The rod carries a 20 mm piston's force, 283 N out and 238 N back, to the tool plate of a slide at up to 500 mm/s, running in an 8 mm bronze bush and a rubber seal. With the slide retracted and the front cap's shoulder as datum, the piston's seat lies 98.9 mm behind, the seal's scraper ends 17.9 mm ahead and the rod's tip must stand 41 mm ahead; there it takes an M8 sleeve nut 9.1 mm long, level with the tip to within 0.5 mm, and an 8 mm locknut behind it, tightened to 5 N m. The piston has a 6 mm bore 10.4 mm long, sealed on the rod by a 4.5 × 1 mm O-ring, and an M6 nut 9.8 mm long clamps it at 1.5 N m; 1,200 rods are needed a year.

A seal and a bush run on this surface, so it is C45, turned, ground and hard chromed. The shank is 98.9 + 41 = 139.9 mm long.

At the piston end the rod steps down to a 6 mm stud, 19 mm long. Its first 9 mm are plain, to centre the piston, and the rest is M6. The O-ring groove is the weakest section, at 4.5 mm or 15.9 mm². The nut's preload is about 1.5 / (0.2 × 0.006) = 1,250 N. Even with the full 238 N pull added, that is 94 MPa.

The tool end has 18 mm of M8 thread. The two nuts need 9.1 + 8 - 0.5 = 16.6 mm.

Two spanner flats, 6 mm apart, hold the rod while nuts are turned. They end 22 mm behind the tip. The scraper is 23.1 mm behind it when retracted, so the flats never run under the seal.

The part in CadQuery (millimetres):

```python
"""Piston rod. The piston's shoulder is at z = 0, the tool end toward +Z."""

import cadquery as cq

STROKE = 75  # between the two solid stops
OVERTRAVEL = 0.4  # the piston's bumpers stay this clear of the caps at either stop
SIDES = (-1, 1)
M6 = (6, 1, 5)
M8 = (8, 1.25, 6.8)
KEY_DEPTH = 2
CAP_L = 15.5
COLLAR_L = 0.5
SPIGOT_L = 6.5
COLLAR_END = CAP_L + COLLAR_L
SPIGOT_END = COLLAR_END + SPIGOT_L
PISTON_ROD_D = 8
ROD_PLAY = 0.05  # ground off the rod: 0.02 for the chrome, 0.03 for the running fit
ROD_REACH = 41  # front cap's shoulder to the rod's tip, retracted
ROD_FLATS, ROD_FLATS_AT, ROD_FLATS_L = 6, 17, 5  # their place counts from the tip; they stay outside the scraper
ROD_THREAD_L, ROD_CHAMFER = 18, 0.8  # ISO 6432 rod end
ROD_STUD_L, ROD_PILOT_L = 19, 9  # the piston's seat
ROD_GROOVE_AT, ROD_GROOVE_D, ROD_GROOVE_W = 4, 4.5, 1.6
BUMPER_T = 1.5
BOSS_L = 2.5
BUMPER_FACE = SPIGOT_END + BUMPER_T
ROD_SHANK_L = ROD_REACH + KEY_DEPTH + BUMPER_FACE + OVERTRAVEL + STROKE - BOSS_L


def spanner_flats(across, d, top, length):
    return (
        cq.Workplane("XY", origin=(0, 0, top))
        .pushPoints([(s * (across + d) / 2, 0) for s in SIDES])
        .rect(d, d)
        .extrude(-length)
    )


def half_section(points):
    """The (radius, z) section of a round piece."""
    return cq.Workplane("XZ").polyline(points).close()


r, stud, pilot, groove = (PISTON_ROD_D - ROD_PLAY) / 2, M6[0] / 2, (M6[0] - ROD_PLAY) / 2, ROD_GROOVE_D / 2
thread_start, groove_end = ROD_SHANK_L - ROD_THREAD_L, -ROD_GROOVE_AT - ROD_GROOVE_W
rod = (
    half_section([(0, -ROD_STUD_L), (stud, -ROD_STUD_L), (stud, -ROD_PILOT_L), (pilot, -ROD_PILOT_L), (pilot, groove_end),
                  (groove, groove_end), (groove, -ROD_GROOVE_AT), (pilot, -ROD_GROOVE_AT), (pilot, 0), (r, 0),
                  (r, thread_start), (M8[0] / 2, thread_start), (M8[0] / 2, ROD_SHANK_L), (0, ROD_SHANK_L)])
    .revolve(360, (0, 0), (0, 1))
    .faces("<Z or >Z").edges("%CIRCLE").chamfer(ROD_CHAMFER)
    .cut(spanner_flats(ROD_FLATS, PISTON_ROD_D, ROD_SHANK_L - ROD_FLATS_AT, ROD_FLATS_L))
)

result = rod
```
